- This plate is the foot of a robot's turning turret. Datum: the turning axis, x right, y rear.
- On top, at the centre, stands a geared motor, shaft down: pilot 25 x 2 mm, four M4 threads at radius 18 on the axes.
- Also on top, two upright cheeks, 8 mm thick and 60 mm long, centred at x ±33. Each has M4 threads at y ±24 and slots for 3 mm dowels at y ±14.
- Below, a 55 mm bearing ring bears on the plate. Its housing has six M3 screws at radius 31, the first on x. A fixed 37 mm washer on the bearing's inner ring stands 2 mm higher than the face that bears on the plate.
- A fixed buffer, 14 mm across, stands below at radius 54, at y positive when the turret is at zero. It must stop the turret at 162.5° either way, at 67 N.
- An M8 x 1 home sensor passes through at radius 41, 60° from x.
- Tipping moment 4 N m. Make 400 a year.

Nearly every feature here is a hole placed relative to another, so I mill the plate from 6061-T6, 6 mm thick. It is 90 mm wide, straight at the rear and rounded to a 65 mm radius in front.

The washer decides the underside. A recess 47 mm across and 2.5 mm deep clears it by 0.5 mm, and still leaves the bearing's outer ring a land to bear on. The motor's countersunk screws sit in the 3.5 mm that remains, with their heads flush.

For the end stop I press two 5 mm dowels into the underside at radius 54, 7.4° each side of the front. Buffer and dowel touch when their centres are 10.1° apart, so contact comes at 180 - 7.4 - 10.1 = 162.5°. Their holes are blind, so the top stays closed. The cheeks' dowels are pressed in as well, which lets a cheek slide off sideways on its slots.

The model, in FreeCAD:

```python
"""Turret floor."""

import math
import FreeCAD as App
import Part
from FreeCAD import Vector

UP = Vector(0, 0, 1)
DOWN = Vector(0, 0, -1)


def polar(r, angle):
    return (r * math.cos(math.radians(angle)), r * math.sin(math.radians(angle)))


def ring_of(r, first=45, count=4):
    return [polar(r, first + k * 360 / count) for k in range(count)]


CLEAR = {3: 3.4, 4: 4.5, 5: 5.5}
SINK = {3: 6.8, 4: 9.0, 5: 11.2}  # ISO 10642 heads
lead_in = 0.3
drive_fit = 0.02
base_swing = 160
washer_t = 2
housing_bore = 47
housing_holes = ring_of(31, 0, 6)
floor_t = 6
floor_half = 45
floor_front_r = 65
floor_back = 49
cheek_x = 29
cheek_t = 8
cheek_half = 30
cheek_mid = cheek_x + cheek_t / 2
cheek_screw_y = 24
cheek_dowel_y = 14
dowel_d = 3
dowel_hole_d = dowel_d - drive_fit
cheek_screws = [(x * cheek_mid, y * cheek_screw_y) for x in (-1, 1) for y in (-1, 1)]
cheek_dowels = [(x * cheek_mid, y * cheek_dowel_y) for x in (-1, 1) for y in (-1, 1)]
base_switch_r, base_switch_angle = 41, 60
base_switch_at = polar(base_switch_r, base_switch_angle)
base_stop = base_swing + 2.5
buffer_d = 14
base_buffer_r = 54
lug_d = 5
lug_depth = 4
lug_angle = 180 - base_stop - 2 * math.degrees(math.asin((buffer_d + lug_d) / 4 / base_buffer_r))
lugs = [polar(base_buffer_r, 270 + k * lug_angle) for k in (-1, 1)]
pilot_d = 25
gear_holes = ring_of(18, 0)


def drill(points, d, depth, z=0, way=UP):
    return [Part.makeCylinder(d / 2, depth, Vector(x, y, z), way) for x, y in points]


def sink(points, d, z=0, way=UP):
    return [Part.makeCone(d / 2, 0, d / 2, Vector(x, y, z), way) for x, y in points]


def countersunk(points, size, depth, z=0):
    return drill(points, CLEAR[size], depth, z) + sink(points, SINK[size], z)


def seat(points, d, depth, z=0, way=UP):
    mouths = [Part.makeCone(d / 2 + lead_in, d / 2, lead_in, Vector(x, y, z), way) for x, y in points]
    return drill(points, d, depth, z, way) + mouths


floor_recess, lug_drill_d, lug_drill_depth = washer_t + 0.5, lug_d - 0.2, lug_depth + 0.8

front_y = -math.sqrt(floor_front_r**2 - floor_half**2)
front_right = Vector(floor_half, front_y, 0)
front_left = Vector(-floor_half, front_y, 0)
sides = Part.makePolygon([
    front_right,
    Vector(floor_half, floor_back, 0),
    Vector(-floor_half, floor_back, 0),
    front_left,
])
front = Part.Arc(front_left, Vector(0, -floor_front_r, 0), front_right).toShape()
outline = Part.Wire(sides.Edges + [front])
floor = Part.Face(outline).extrude(Vector(0, 0, floor_t))

# only the upright edges have their centre at mid-thickness
upright = [e for e in floor.Edges if abs(e.CenterOfMass.z - floor_t / 2) < 0.01]
floor = floor.makeFillet(5, [e for e in upright if e.CenterOfMass.y > floor_back - 1])
upright = [e for e in floor.Edges if abs(e.CenterOfMass.z - floor_t / 2) < 0.01]
floor = floor.makeFillet(2, [e for e in upright if e.CenterOfMass.y < -cheek_half])

cutters = drill([(0, 0)], housing_bore, floor_recess)
cutters += seat([(0, 0)], pilot_d, floor_t, floor_t, DOWN)
cutters += countersunk(gear_holes, 4, floor_t, floor_recess)
cutters += countersunk(cheek_screws, 4, floor_t)
cutters += seat(cheek_dowels, dowel_hole_d, floor_t)
cutters += seat(lugs, lug_d - drive_fit, lug_depth)
cutters += drill(lugs, lug_drill_d, lug_drill_depth)
cutters += drill(housing_holes, 3, floor_t)
cutters += drill([base_switch_at], 8, floor_t)
for cutter in cutters:
    floor = floor.cut(cutter)

result = floor
Part.show(result)
```
